We need 1,000 a year of the piece that holds the mains switch in the side of a microscope's stand. The wall there has a notch 29 mm wide and 26 high, open at the bottom, where a steel bottom plate closes the stand. Fill the notch flush with the wall's outer face.

Take heights from the plate's top and depths from that outer face. The plate's edge lies 2.5 mm deep. It has two 3.4 mm holes for M3 screws from below, 13 mm deep and 7 mm either side of the notch's middle.

The switch snaps into a panel of at most 1.55 mm. Its body is 19 mm wide and 12.7 high, centred at 13 mm height, under a 21 x 15 mm flange. A finger presses it with 2.9 N. Users can touch your part and mains wires run behind it, so anything in it that conducts must be earthed through the plate. The plate is earthed but painted; toothed washers under the two screws' heads bite through to its steel.

The switch needs an upright face and the screws need a level foot, so this is one sheet with one bend: DC01 steel, laser cut, bent and painted. The switch's catches allow 1.55 mm. About 0.06 mm of paint on each side would make a 1.5 mm sheet 1.62, which is 0.07 too thick for the switch to snap in. The sheet is therefore 1.2 mm, or 1.32 painted.

The face is 28.4 x 25.7 mm and leaves 0.3 mm at the sides and top of the notch. A window of 19.2 x 12.9 mm would give the switch 0.1 mm a side, of which paint would leave only 0.04. It is therefore cut 19.3 x 13 mm, which leaves 0.09 after painting, and the switch's flange still hides the cut edge. Strips 4.55 mm wide remain beside the window. Even if one of them took the whole press, it would see 2.9 × 6.5 / (4.55 × 1.2² / 6) = 17 MPa in the 1.2 mm sheet, which is little for steel.

The bend's outer radius is 2.5 mm, so the foot becomes flat just where the plate begins. The window starts 4 mm above the bend and is not pulled out of shape.

M3 would find fewer than three turns in 1.2 mm. The foot therefore has 4.2 mm holes for press-in nuts, which also bring the earth from the screws into the bezel. Paint in the holes could insulate them, so the nuts are pressed in before painting, and their threads are plugged while the paint goes on.

CAD program (OpenSCAD, mm):

```openscad
// Switch bezel.

$fn = 96;
eps = 0.01;

NOTCH_W = 29;
NOTCH_H = 26;
BEZEL_SCREWS = [[-7, -13], [7, -13]];

wall = 1.2;  // 1.32 painted; the switch's catches allow 1.55
bend_r = 2.5;

window = [19.3, 13];  // leaves the switch 0.09 a side after painting
z = NOTCH_H / 2;

function arc(c, r, from, to, n = $fn / 4) =
    [for (i = [0:n]) let (a = from + (to - from) * i / n) c + r * [cos(a), sin(a)]];

// Holes that go down from each place
module holes(d, depth, places) {
    for (p = places)
        translate([p[0], p[1], p[2] - depth])
            cylinder(d = d, h = depth + eps);
}

module profile() {
    bend = [-bend_r, bend_r];
    polygon(concat(
        [[-18, 0]],
        arc(bend, bend_r, -90, 0),
        [[0, NOTCH_H - 0.3], [-wall, NOTCH_H - 0.3]],
        arc(bend, bend_r - wall, 0, -90),
        [[-18, wall]]
    ));
}

difference() {
    rotate([90, 0, 90])
        linear_extrude(NOTCH_W - 0.6, center = true)
            profile();
    translate([0, 0, z])
        cube([window[0], 6, window[1]], center = true);
    holes(4.2, 2, [for (s = BEZEL_SCREWS) [s[0], s[1], wall]]);
}
```
